Five motor leads, three of 1.8 mm and two of 1.2 mm, pass from the winding through an aluminium housing wall into a terminal block, and must not chafe on the cut edge in years of vibration and oil mist. The opening is an oblong of 20 × 10 mm with round ends, with a recess of 22 × 12 mm round it, 1 mm deep from the outer face; below that face the wall is 3.2 mm thick at the middle and 4 mm at the far ends, because the inside is round. A flat gasket is clamped over part of the recess; 6,000 motors a year use one each.

Rubber does what a deburred edge cannot: it stays soft against the wire. NBR stands the oil, and pressing it in a simple shut mould suits so small a piece.

The sleeve follows the 20 × 10 mm opening with a 1.2 mm wall, leaving 17.6 × 7.6 mm, enough for all five leads to lie side by side. It is 4 mm deep overall, so it reaches the inner edge even at the ends, where the wall is thickest.

A lip 1 mm thick fills the recess and ends flush with the face. It is 0.2 mm smaller than the recess, so it drops in without buckling. The gasket above holds it down, and no glue is needed. The mould parts under the lip.

The part in build123d (millimetres):

```python
"""Lead bush. z = 0 is the top of its lip, which lies in the housing's recess under the block's gasket."""

from build123d import *

LEAD_SLOT_L = 20
LEAD_SLOT_W = 10
BUSH_L, BUSH_WALL, BUSH_LIP, BUSH_PLAY = 4, 1.2, 1, 0.2  # the rubber bush in that slot

with BuildPart() as bush:
    for more, deep in ((2 * BUSH_LIP - BUSH_PLAY, BUSH_LIP), (0, BUSH_L)):
        with BuildSketch():
            SlotOverall(LEAD_SLOT_L + more, LEAD_SLOT_W + more)
            SlotOverall(LEAD_SLOT_L - 2 * BUSH_WALL, LEAD_SLOT_W - 2 * BUSH_WALL, mode=Mode.SUBTRACT)
        extrude(amount=-deep)

result = bush.part
```
